For assembly and repair, a crane's boom of 240 kg is hung from a pair of these, one on each side of its outer section. The section's side walls are upright, 4 mm thick and 156 mm apart outside; their top edge is the datum. A shackle with a 22 mm pin must go in 38 mm above it, and everything must stay below 70 mm so that the crane keeps its travelling height. Slings may pull unevenly, so one part may have to take the whole 2.4 kN, up to 30° sideways. The year's cranes need 400.

Straight lifting hardly loads this part; the sideways pull sizes it. At 30° it is 1.2 kN on a 38 mm lever, or 46 N m, where the plate leaves the boom's edge. There it is about 92 mm wide, so 10 mm plate sees 30 MPa. Plate of 4 mm would see nearly 190, which is too much for a lifting point that gets knocked about.

The hole is 26 mm for the 22 mm shackle pin, with at least 15 mm of metal round it. The top is rounded and ends 28 mm above the hole's centre, so 66 mm above the boom's edge. The foot widens to 125 mm and laps 47 mm down the side wall, which spreads the weld over the thin plate. It is S355, laser-cut flat.

The model, in build123d:

```python
"""Lifting eye. The origin is the hole's centre, y points up, and the top edge of the boom's side wall lies at y = -38."""

import math
from build123d import *

PLATE_T = 10
CUT = Mode.SUBTRACT


def rim(corners):
    """A closed wire through corners (x, y); a third number rounds the corner, or chamfers it if it is negative."""
    spots, stations = [Vector(*c[:2]) for c in corners], []
    for k, corner in enumerate(corners):
        here, size = spots[k], corner[2] if len(corner) > 2 else 0
        back, on = (spots[k - 1] - here).normalized(), (spots[(k + 1) % len(spots)] - here).normalized()
        half = math.radians(back.get_angle(on)) / 2
        leg = size / math.tan(half) if size > 0 else -size
        crown = here + (back + on).normalized() * (size / math.sin(half) - size) if size > 0 else None
        stations.append((here + back * leg, crown, here + on * leg))
    edges = []
    for (start, crown, end), following in zip(stations, stations[1:] + stations[:1]):
        if crown is not None:
            edges.append(Edge.make_three_point_arc(start, crown, end))
        elif (end - start).length > 1e-6:
            edges.append(Edge.make_line(start, end))
        if (following[0] - end).length > 1e-6:
            edges.append(Edge.make_line(end, following[0]))
    return Wire(edges)


def outline(*corners, mode=Mode.ADD):
    area = sum(a[0] * b[1] - a[1] * b[0] for a, b in zip(corners, corners[1:] + corners[:1]))
    add(Face(rim(corners if area > 0 else corners[::-1])), mode=mode)


def holes(d, *places):
    with Locations(*places):
        Circle(d / 2, mode=CUT)


with BuildPart() as eye:
    with BuildSketch():
        outline((-40, -85, 5), (85, -85, 5), (18, 28, 25), (-28, 28, 25))
        holes(26, (0, 0))
    extrude(amount=PLATE_T)

result = eye.part
```
